Your part is the face that meets oily car sheet, 0.6 to 0.8 mm thick, at the end of a vacuum cup's stroke. It should resist sliding and leave no mark.

It sits under a firm rubber carrier whose lower face is 16.4 mm below the cup's shoulder, our datum. That face is 36 mm across with an 18.5 mm bore. It has six blind holes, 3 mm wide and 1.5 mm deep, on a 28 mm circle, starting at 30°. Six air slots, 3 mm wide, run from the bore out to 15 mm radius, starting at 0°; they must stay open.

The cup's waist closes to about 38.5 mm round you. A metal insert ends 16.5 mm below the datum and must never touch the sheet. The relaxed lip is at 41 mm, and the stroke must be at least 20 mm.

Pressing force is about 170 N, estimated. Make 20,000 a year.

To grip without marking, the face is soft: polyurethane rubber, 30 Shore A. It is hot cast straight onto the carrier, so it bonds there and fills the six blind holes as pegs.

At 2 mm thick, its face lies 18.4 mm below the datum. That gives 22.6 mm of stroke and keeps the metal 1.9 mm behind the face. I estimate that 170 N squeezes the pad by about 1 mm, so some 0.9 mm remains; this needs a test.

The outside is 36 mm, which leaves 1.25 mm a side in the waist for bulging under load.

Oil needs somewhere to go. A ring groove 1 mm deep runs at 27 mm diameter. From it, six radial and twelve slanted grooves, 0.8 mm deep, lead out past the edge. Their flanks lean 25° to leave the mould cleanly.

The six air slots continue through the full thickness at 3 mm width. The outer edge and the bore's edge at the face are rounded to 0.5 mm.

The part in CadQuery (millimetres):

```python
"""Friction pad."""

from math import cos, radians, sin, tan
import cadquery as cq

SHOULDER_H = 41
STROKE = 22.6
LIP_Z = -SHOULDER_H
DRAFT = 1
LIP_ANGLE = 24
CHANNEL_W, SIPE_W = 1.8, 1.5
GROOVE_DEPTH, RING_DEPTH = 0.8, 1
GROOVE_FLANK = LIP_ANGLE + DRAFT  # both flanks draw off the core
SUPPORT_D, SUPPORT_BORE_D = 36, 18.5  # clears the waist, which vacuum and load draw in to about 38.5
VENT_COUNT, VENT_D, VENT_PCD = 6, 3, 27
MOULD_R = 0.5
PEG_COUNT, PEG_D, PEG_H, PEG_PCD = 6, 3, 1.5, 28  # key the pad into the carrier
PAD_T = 2
PAD_RINGS = (VENT_PCD, 39)  # diameters: ring groove, run-out past the edge
PAD_CHANNELS = ((0, 0, 0),)
PAD_SIPES = ((0, 30, 15),)
PAD_Z = LIP_Z + STROKE  # the pad meets the sheet at the end of the stroke
CARRIER_Z = PAD_Z + PAD_T


def polar(radius, angle):
    return cq.Vector(radius * cos(radians(angle)), radius * sin(radians(angle)), PAD_Z)


def groove_section(width, depth):
    """Corners of a groove with leaning flanks; it is so wide at its mouth, which lies on the x axis."""
    flare = depth * tan(radians(GROOVE_FLANK))
    return [(-width / 2 - flare, -depth), (width / 2 + flare, -depth), (width / 2 - flare, depth), (flare - width / 2, depth)]


def groove(start, end, width):
    """A straight groove along the sole."""
    run = end - start
    plane = cq.Plane(origin=start, xDir=cq.Vector(0, 0, 1).cross(run), normal=run)
    return cq.Workplane(plane).polyline(groove_section(width, GROOVE_DEPTH)).close().extrude(run.Length)


def pegs():
    """Studs of the pad that key it into blind holes of the carrier, between the vents."""
    return (
        cq.Workplane("XY", origin=(0, 0, CARRIER_Z))
        .polarArray(PEG_PCD / 2, 180 / VENT_COUNT, 360, PEG_COUNT)
        .circle(PEG_D / 2)
        .extrude(PEG_H, taper=DRAFT)
        .faces(">Z").edges().fillet(MOULD_R)
    )


def vents():
    """Air ways of the pad, from the bore outward, that stay open when the pad is pressed on the sheet."""
    run = (SUPPORT_D - VENT_PCD + VENT_D) / 2
    return (
        cq.Workplane("XY", origin=(0, 0, PAD_Z))
        .polarArray((VENT_PCD - run) / 2, 0, 360, VENT_COUNT)
        .slot2D(run + VENT_D, VENT_D)
        .extrude(PAD_T)
    )


lean = PAD_T * tan(radians(DRAFT))
pad = (
    cq.Workplane("XZ")
    .polyline([
        (SUPPORT_BORE_D / 2 + lean, PAD_Z),
        (SUPPORT_D / 2 - lean, PAD_Z),
        (SUPPORT_D / 2, CARRIER_Z),
        (SUPPORT_BORE_D / 2, CARRIER_Z)])
    .close()
    .revolve(360, (0, 0, 0), (0, 1, 0))
    .faces("<Z").edges().fillet(MOULD_R)
)
ring = (
    cq.Workplane("XZ", origin=(PAD_RINGS[0] / 2, 0, PAD_Z))
    .polyline(groove_section(CHANNEL_W, RING_DEPTH))
    .close()
    .revolve(360, (-PAD_RINGS[0] / 2, 0, 0), (-PAD_RINGS[0] / 2, 1, 0))
)
pad = pad.cut(ring)

# The grooves drain the oil
runs = [(*run, CHANNEL_W) for run in PAD_CHANNELS]
runs += [(row, side * inner, side * outer, SIPE_W) for row, inner, outer in PAD_SIPES for side in (1, -1)]
for sector in range(VENT_COUNT):
    turn = sector * 360 / VENT_COUNT
    for row, inner, outer, width in runs:
        start = polar(PAD_RINGS[row] / 2, turn + inner)
        end = polar(PAD_RINGS[row + 1] / 2, turn + outer)
        pad = pad.cut(groove(start, end, width))

result = pad.cut(vents()).union(pegs())
```
